Three places in a robot arm need a plate that keeps a ring on the end of a shaft. One design should serve all three, which makes 1,200 a year.

- Two of them hold a roller bearing on a Ø40 pin. The inner ring stands 0.5 mm proud of the pin's end and is 49 mm across; the plate must not touch the outer ring.
- The third holds a drive sleeve on a gear's shank. The sleeve has a bore of 41 mm, chamfered to 42, is 62 mm across, and stands 1.5 mm proud.
- Every shaft end has a central M12 thread for a 25 mm long screw.
- At the sleeve, a cover leaves 29 mm above the end face for plate and screw head together. The plate turns there inside a 50 mm hole in the end wall of the reducer's case, which it must not touch.
- The third place runs in oil at up to 2,600 rpm; the other two are in the open.

The two seats settle the diameter. It must bear outside the sleeve's chamfer at 42 mm and stay inside the bearing's inner ring at 49. A disc of 48 mm does both, and after its own 0.5 mm chamfer it still bears on a land from 42 to 47 mm on the sleeve.

I make it 6 mm thick in C45. Plate and M12 head then take 18 of the 29 mm under the cover, and the screw still enters the shaft by 17.5 mm at the sleeve and 18.5 at the pins. Because both rings stand proud, the plate presses on the ring and not on the shaft.

That also makes it a bridge from the screw's head to the ring, and 6 mm is too thin for the full torque of an M12. Even a class 8.8 screw then pulls with 40 kN, which bends the plate at about 1,700 MPa at the edge of its hole, while C45 yields at little over 300. So I limit the screw to 15 Nm, with thread locker: that gives about 6 kN and 270 MPa there, and is ample to hold either ring.

The hole is 13.5 mm. Its play lets the disc sit up to 0.75 mm off centre, which still leaves 0.25 mm to the wall of the 50 mm hole round it. Turning from bar gives the round form, the hole and the chamfers in one run, and keeps the disc in balance. Blackening is enough for the plate that runs in oil; alone it hardly stops rust, so the two in the open get a coat of oil or wax as well.

The model, in CadQuery, with notes on the screw's 15 Nm limit, the thread locker and the blackening with its coat of oil or wax:

```python
"""Retaining plate."""

import cadquery as cq

LEAD_IN = 0.5
# Tighten its M12 screw to 15 Nm only, with thread locker: the full torque would bend the plate.
# C45, blackened; the two plates in the open get a coat of oil or wax as well
PIN_PLATE = (48, 13.5, 6)  # outside diameter, bore, thickness

diameter, bore, thickness = PIN_PLATE

# A lead-in on each edge, outside and in the bore
result = (
    cq.Workplane("XY")
    .circle(diameter / 2)
    .circle(bore / 2)
    .extrude(thickness)
    .faces("|Z")
    .edges()
    .chamfer(LEAD_IN)
)
```
